- Closes the top of a robot's column, steadies the lift screw and takes the lift's upper stop.
- Datum: x forward from the column's rear face, y from its middle, z from its top edge.
- Column: an aluminium plate, x 0 to 15, 360 wide. A sheet cover round its front reaches x 163.
- Lift screw at (55, -135): its journal of 15 ends at z 11 and runs in a ball bearing 6002 (32 x 9).
- A mast of 80 x 80 slides through at x 75 to 155, y ±40. Moving cables hang beside it at (128, 56).
- Rubber buffer with an M6 stud, hanging at (67.5, 52). Worst load: 4,290 N upward.
- The lift's head comes down to z 25 in use, and to z 20 where it meets its lower stop, a rubber buffer 20 high that then gives. Its underside spans x -87 to 163, y ±90; two screw heads hang 6 below it at (80.5, ±75).
- The whole robot, roughly 50 kg, is lowered into the machine by this part.
- Clean air with traces of acid vapour.
- Two robots in each of 12 machines: 24 a year.

The buffer's blow decides how this plate is held, and the head above decides how thick it may be.

- **Screws:** the blow lands 67.5 from the rear edge, about which the plate pries, while the column's edge puts the screws only 7.5 from it. That makes 4,290 × 67.5/7.5 = 38.6 kN, too much for one M8. Three stand close together behind the buffer and share it at 13 kN on average; a fourth holds the lift screw's side.
- **Thickness 12:** it houses the 9 mm bearing under a lip of 3. With screw heads of 8 it reaches z 20: 5 below the head in use, but level with it where it only touches the lower stop. At the brief's heights the head strikes three of these screws before the rubber can give, and 2 further down its own screws would meet the plate. So the designer of the head and mast is asked to set the head 15 higher, on a mast 15 longer and with the arms that hang from it lengthened as much; that leaves it 15 to sink once the rubber is touched. The rubber would still give only 2, as the screws under the lift's ball nut then meet the lift screw's lower bearing. So the same designer is asked to set the nut 10 higher on the mast's saddle, and the rubber's seat 10 higher below it; the rubber then has 12 of its 20 to give. In the dryer, though, the closed arms would meet the rotor's retainer, a bar parked beside the wafers, once the rubber has given 3. So that designer is also asked to trim each arm's lower end on the wafers' side, flush with the lower bar that it carries and up to 6 above that bar's middle; the arms then pass the retainer for all 12. Where the saddle touches the upper rubber, the raised nut still stands 14 below this plate, which needs no change. Until the other pieces are changed the head still strikes, so no lift is to run before then. The lower stop is then to be tested.
- **Openings:** the front is cut out 3 clear of the mast, and wider on one side, to y 85, for the cables.
- **Lifting:** two M8 threads take eye bolts.
- **Material and process:** 6061-T6, milled from ground plate, so the faces come flat, and anodised against the vapour.

CAD program (build123d, mm):

```python
"""Column cap, drawn in the machine's coordinates: the brief's datum lies at x -343, y 0, z 1045."""

from typing import NamedTuple
from build123d import *

PX = (1, 0, 0)
PY = (0, 1, 0)
UP = (0, 0, 1)
SIDES = (1, -1)
CUT = Mode.SUBTRACT
STANDING = (Align.CENTER, Align.CENTER, Align.MIN)
CLEARANCE = {2.9: 3.4, 3: 3.4, 4: 4.5, 5: 5.5, 6: 6.6, 8: 9, 10: 11}
COUNTERBORE = {3: 6.5, 4: 8, 5: 10, 6: 11, 8: 14, 10: 18}
BUFFER_M = 6
SLING_M = 8
LEAD_IN = 0.5


class Bolts(NamedTuple):
    """A set of like screws: the way their heads face, and the points under their heads."""
    kind: str
    d: float
    length: float
    out: tuple
    seats: list


def span(middle, size):
    return middle - size / 2, middle + size / 2


def mid(ends):
    return (ends[0] + ends[1]) / 2


def row(middle, pitch, count):
    return [middle + pitch * (k - (count - 1) / 2) for k in range(count)]


ROUTER_R = 3  # inside corners of routed openings
POST = 60
AISLE_X = span(-430, POST)
B6002 = (15, 32, 9, 20.4)
SEAT_FIT = 0.02
GUIDE_H = 45
PAD_X = AISLE_X[1] + 12
COLUMN_X, COLUMN_W, COLUMN_Z = (PAD_X + GUIDE_H, PAD_X + GUIDE_H + 15), 360, (168, 1045)
SADDLE_X = (COLUMN_X[1] + GUIDE_H, COLUMN_X[1] + GUIDE_H + 15)
MAST = 80
MAST_X, COLUMN_FRONT, COLUMN_CAP_T = (SADDLE_X[1], SADDLE_X[1] + MAST), -180, 12
SCREW_AT = (-288, -135)
HIGH_BUFFER_AT = (mid(SADDLE_X), 52)
COLUMN_CAP_SCREWS = Bolts("Cap", 8, 35, UP, [(mid(COLUMN_X), y, COLUMN_Z[1] + COLUMN_CAP_T) for y in (-110, *row(HIGH_BUFFER_AT[1], 24, 3))])
MAST_LEAD_AT = (-215, 1095)


def facing(origin, way, across=None):
    """A place whose z points along way, and whose x points along across."""
    return Location(Plane(origin=origin, x_dir=across, z_dir=way))


def back(way):
    return tuple(-v for v in way)


def block(x, y, z, mode=Mode.ADD):
    with Locations((min(x), min(y), min(z))):
        Box(abs(x[1] - x[0]), abs(y[1] - y[0]), abs(z[1] - z[0]), align=Align.MIN, mode=mode)


def section_plane(x, y, z, axis):
    """The plane across a box's axis at its low end, with the box's sizes in that plane and along the axis."""
    along, u, v = {"X": (x, y, z), "Y": (y, z, x), "Z": (z, x, y)}[axis]
    origin = [min(ends) if name == axis else mid(ends) for name, ends in zip("XYZ", (x, y, z))]
    way, across = {"X": (PX, PY), "Y": (PY, UP), "Z": (UP, PX)}[axis]
    return Plane(origin, across, way), abs(u[1] - u[0]), abs(v[1] - v[0]), abs(along[1] - along[0])


def rounded(x, y, z, axis, radius, mode=Mode.ADD):
    plane, u, v, length = section_plane(x, y, z, axis)
    with BuildSketch(plane) as outline:
        RectangleRounded(u, v, radius)
    extrude(outline.sketch, amount=length, mode=mode)


def pocket(x, y, z, axis, radius=ROUTER_R):
    rounded(x, y, z, axis, radius, CUT)


def rod(d, length, way=UP, *starts, mode=Mode.ADD):
    with Locations(*[facing(start, way) for start in starts or [(0, 0, 0)]]):
        Cylinder(d / 2, length, align=STANDING, mode=mode)


def bore(d, length, way=UP, *starts):
    rod(d, length, way, *starts, mode=CUT)


def lead_in(d, way, *mouths, size=LEAD_IN):
    """Chamfers the mouths of holes that go in along way."""
    with Locations(*[facing(mouth, way) for mouth in mouths]):
        Cone(d / 2 + size, d / 2, size, align=STANDING, mode=CUT)


def drilled(*sets, sunk=0):
    """Clearance holes, with counterbores that rise by sunk over the heads' seats."""
    for bolts in sets:
        bore(CLEARANCE[bolts.d], bolts.length, back(bolts.out), *bolts.seats)
        if sunk:
            bore(COUNTERBORE[bolts.d] + 4 * (bolts.kind == "Flanged"), sunk, bolts.out, *bolts.seats)


with BuildPart() as cap:
    z = (COLUMN_Z[1], COLUMN_Z[1] + COLUMN_CAP_T)
    block((COLUMN_X[0], COLUMN_FRONT), span(0, COLUMN_W), z)
    pocket((MAST_X[0] - 3, 0), span(0, MAST + 6), z, "Z", 6)
    pocket((MAST_LEAD_AT[0] - 20, 0), (0, MAST / 2 + 45), z, "Z", 6)  # the jaw motor's cables pass beside the mast
    bore(B6002[1] - SEAT_FIT, B6002[2], UP, (*SCREW_AT, z[0]))
    bore(26, COLUMN_CAP_T, UP, (*SCREW_AT, z[0]))
    lead_in(B6002[1] - SEAT_FIT, UP, (*SCREW_AT, z[0]))
    bore(BUFFER_M, COLUMN_CAP_T, UP, (*HIGH_BUFFER_AT, z[0]))
    bore(SLING_M, COLUMN_CAP_T, UP, *[(COLUMN_X[1] + 15, s * 85, z[0]) for s in SIDES])  # for eye bolts
    drilled(COLUMN_CAP_SCREWS)

result = cap.part
```
